A 2.5 kg servo motor hangs by its front flange over a machine bed, its shaft level and 56 mm up, and this bracket joins the two. Take the flange face as datum. The flange is 80 mm square, with a 70 h7 pilot 3 mm high and holes for M6 on a 90 mm circle, on the diagonals. The bed has two M8 holes 29.5 mm behind the face, 36 mm each side of the shaft, reached only from the sides; the motor's body hangs at least 17 mm above the bed there. A belt 29.5 mm in front of the face pulls sideways with up to 269 N, and the motor must shift at least 14 mm that way to slip the belt over the pulley's flange and then tension it. The pulley's rear edge is 20 mm in front of the face. We need 3,000 a year, for indoor use.

An extruded 6061-T6 angle gives upright, foot and a 4 mm root radius in one piece with no weld to distort; milling does the rest.

The upright is 10 mm thick. That gives the M6 threads 10 mm and leaves 10 mm to the pulley. A recess 3.2 mm deep centres the pilot, and a 60 mm opening passes the shaft.

The foot runs back under the motor to reach the bed's holes. At 8 mm thick it leaves 9 mm below the motor's body, room for a 5.3 mm hexagon head and a spanner. Its two slots are 9 mm wide and give 16 mm of travel along the belt's pull. At 108 mm the foot is wider than the upright, so metal remains beyond the slots' ends.

CAD program (build123d, mm):

```python
"""Bracket."""

import math
from build123d import *

AXIS_H = 56
LEAD_IN = 0.5
FLANGE = 80
PILOT_D = 70
MOUNT_R = 45
UPRIGHT_W, UPRIGHT_T, UPRIGHT_CORNER, OPENING_D, BRACKET_EDGE = 87, 10, 5, 60, 1.5
FOOT_W, FOOT_L, FOOT_T, FOOT_CORNER, SLOT_W, SLOT_X, SLOT_Y = 108, 50, 8, 8, 9, 36, 29.5
SLOT_TRAVEL = 16  # 12.4 to slip the belt over the pulley's flange, the rest to tension it
BRACKET_ROOT_R, RECESS_DEPTH, RECESS_PLAY = 4, 3.2, 0.02
UPRIGHT_H = AXIS_H + FLANGE / 2


def polar(r, angle):
    return r * math.cos(math.radians(angle)), r * math.sin(math.radians(angle))


DIAGONALS = (45, 135, 225, 315)
MOUNT_HOLES = [polar(MOUNT_R, a) for a in DIAGONALS]


def bracket_outline():
    """The bracket from the front, at its front face."""
    with BuildSketch(Plane.XZ.offset(UPRIGHT_T)) as outline:
        Rectangle(UPRIGHT_W, UPRIGHT_H, align=(Align.CENTER, Align.MIN))
        Rectangle(FOOT_W, FOOT_T, align=(Align.CENTER, Align.MIN))
        fillet(outline.vertices().filter_by(lambda v: abs(abs(v.X) - UPRIGHT_W / 2) < 0.1), UPRIGHT_CORNER)
    return outline.sketch


def bracket_section():
    """The extruded angle: y, z."""
    with BuildSketch(Plane.YZ) as section:
        with Locations((-UPRIGHT_T, 0)):
            Rectangle(UPRIGHT_T, UPRIGHT_H, align=Align.MIN)
            Rectangle(FOOT_L, FOOT_T, align=Align.MIN)
        fillet(section.vertices().sort_by_distance((0, FOOT_T, 0))[0], BRACKET_ROOT_R)
    return section.sketch


FOOT_END = FOOT_L - UPRIGHT_T
FOOT_PLAN = [(-FOOT_W / 2, -UPRIGHT_T), (FOOT_W / 2, -UPRIGHT_T), (FOOT_W / 2, FOOT_END - FOOT_CORNER), (FOOT_W / 2 - FOOT_CORNER, FOOT_END),
             (FOOT_CORNER - FOOT_W / 2, FOOT_END), (-FOOT_W / 2, FOOT_END - FOOT_CORNER)]
FOOT_SLOTS = [(s * SLOT_X, SLOT_Y) for s in (1, -1)]  # for M8 hexagon bolts, which a spanner reaches from the side, behind the flange

with BuildPart() as bracket:
    extrude(bracket_outline(), -FOOT_L)
    with BuildSketch(Plane.XZ):
        with Locations((0, AXIS_H)):
            Circle(OPENING_D / 2)
    extrude(amount=FOOT_L, both=True, mode=Mode.SUBTRACT)
    fillet(bracket.edges().group_by(Axis.Y)[0].filter_by(lambda e: e.center().Z > 1), BRACKET_EDGE)
    extrude(bracket_section(), FOOT_W, both=True, mode=Mode.INTERSECT)
    with BuildSketch():
        Polygon(*FOOT_PLAN, align=None)
        with Locations(*FOOT_SLOTS):
            SlotCenterToCenter(SLOT_TRAVEL, SLOT_W, mode=Mode.SUBTRACT)
    extrude(amount=UPRIGHT_H, mode=Mode.INTERSECT)
    with Locations(Plane((0, 0, AXIS_H), x_dir=(1, 0, 0), z_dir=(0, 1, 0))):
        Hole((PILOT_D + RECESS_PLAY) / 2, RECESS_DEPTH)  # 70 H7 for the motor's pilot
        with Locations((0, 0, -LEAD_IN)):
            Cone(PILOT_D / 2, PILOT_D / 2 + LEAD_IN, LEAD_IN, align=(Align.CENTER, Align.CENTER, Align.MIN), mode=Mode.SUBTRACT)
        with Locations(*MOUNT_HOLES):
            Hole(6 / 2, UPRIGHT_T)

result = bracket.part
```
